Turned by a handwheel, this nut drives a steel stem with a left-hand Tr 24 x 5 thread up and down. Heights are from the face that rests under the lower thrust bearing. The two bearings, 40 x 60 x 13 mm, occupy 0 to 13 and 29 to 42, with a 40.2 mm bore between them where grease enters at 21. The wheel's hub, with a hexagonal hole 36.2 mm across flats, fills 42.4 to 58.9 and is clamped from above by a 12 mm nut, M35 x 1.5. With the valve open, the stem's thread begins at height 36, with a plain 24 mm shank below. Thrust reaches 28 kN either way and torque 70 N m; 3,000 a year are needed.

Brass runs on a stainless stem without seizing and cuts fast, so the nut is turned from C360 bar and its hexagon milled.

The thread fills only the top 45 mm; below it the bore opens to 26 mm, which lets the plain shank rise into the nut. With the valve open, 38 mm still engages: 7.6 turns of 169 mm² make 1,280 mm², or 22 MPa at 28 kN.

A 52 mm collar, 8 mm thick, takes the closing thrust. The 40 mm journal is 42.4 mm long, which leaves 0.4 mm of end play over the bearings. A groove 3 mm wide spreads the grease round it.

Opening thrust hangs on the M35 thread. The weakest section is the relief beneath it, 32.6 mm outside and 24.5 mm at the inner thread's root: 28 kN / 363 mm² = 77 MPa.

CAD program (CadQuery, mm):

```python
"""Stem nut."""

import math
import cadquery as cq

EDGE = 0.5
TOP = 188
JOINT_GAP = 2  # between the flanges of the valve's body and bonnet
SLOT_FLOOR = 77
BONNET_Z = TOP + JOINT_GAP
BOSS_Z = 240
BOSS_H = 38
LIP_H = 4
LIP_TOP = BOSS_Z + BOSS_H + LIP_H
LEAD = 5
THREAD_TIP = 1.8
FLANK = 15
RELIEF_Z = 226
RELIEF_W = 9
STEM_Z = SLOT_FLOOR
BEARING_D = 40
BEARING_H = 13
LOWER_SINK = 14
UPPER_SINK = 12
END_PLAY = 0.4
COLLAR_D, COLLAR_H = 52, 8
NUT_Z = BOSS_Z + LOWER_SINK - BEARING_H
JOURNAL_L = BOSS_H + LIP_H - LOWER_SINK - UPPER_SINK + 2 * BEARING_H + END_PLAY
DRIVE_AF = 36
DRIVE_L = 15.5
LOCK_D = 35
NUT_TOP = 74
NUT_MINOR, NUT_MAJOR, NUT_CLEAR_D, NUT_THREAD_L = 19, 24.5, 26, 45
LOCK_RELIEF_D = 32.6
LOCK_RELIEF_W = 3
NUT_GROOVE = (STEM_Z + RELIEF_Z + RELIEF_W + LEAD / 2 - BONNET_Z - NUT_Z - NUT_TOP + NUT_THREAD_L) % LEAD  # meshes with the stem when shut
GREASE_W = 3
GREASE_D = 38
GREASE_Z = (BOSS_Z + LOWER_SINK + LIP_TOP - UPPER_SINK) / 2


def slope(angle):
    return math.tan(math.radians(angle))


def turned(points):
    """A solid of revolution from its half section, given as (x, z)."""
    return cq.Workplane("XZ").polyline(points).close().revolve(360, (0, 0, 0), (0, 1, 0))


def thread_grooves(root, crest, z, turns):
    """The groove of the left-hand trapezoidal thread from radius root inward past radius crest, a turn at a time from z."""
    past = crest + math.copysign(0.2, crest - root)
    half = THREAD_TIP / 2 + abs(past - root) * slope(FLANK)
    turn = (
        cq.Workplane("XZ")
        .polyline([(root, -THREAD_TIP / 2), (past, -half), (past, half), (root, THREAD_TIP / 2)])
        .close()
        .sweep(cq.Wire.makeHelix(LEAD, LEAD, root, lefthand=True), isFrenet=True)
    )
    return [turn.translate((0, 0, z + k * LEAD)) for k in range(turns)]


start, drive = NUT_TOP - NUT_THREAD_L, JOURNAL_L + DRIVE_L
nut = turned([(NUT_CLEAR_D / 2, -COLLAR_H), (COLLAR_D / 2, -COLLAR_H), (COLLAR_D / 2, 0), (BEARING_D / 2, 0), (BEARING_D / 2, drive - EDGE), (BEARING_D / 2 - EDGE, drive), (LOCK_RELIEF_D / 2, drive), (LOCK_RELIEF_D / 2, drive + LOCK_RELIEF_W),
              (LOCK_D / 2, drive + LOCK_RELIEF_W), (LOCK_D / 2, NUT_TOP - 1), (LOCK_D / 2 - 1, NUT_TOP), (NUT_MINOR / 2, NUT_TOP), (NUT_MINOR / 2, start), (NUT_CLEAR_D / 2, start)])
nut = nut.cut(
    cq.Workplane("XY")
    .workplane(offset=JOURNAL_L)
    .circle(BEARING_D)
    .polygon(6, DRIVE_AF / math.cos(math.radians(30)))
    .extrude(DRIVE_L)
)
nut = nut.cut(
    cq.Workplane("XY")
    .workplane(offset=GREASE_Z - NUT_Z)
    .circle(BEARING_D)
    .circle(GREASE_D / 2)
    .extrude(GREASE_W / 2, both=True)
)
for groove in thread_grooves(NUT_MAJOR / 2, NUT_MINOR / 2, start + NUT_GROOVE - 2 * LEAD, NUT_THREAD_L // LEAD + 3):
    nut = nut.cut(groove)

result = nut
```
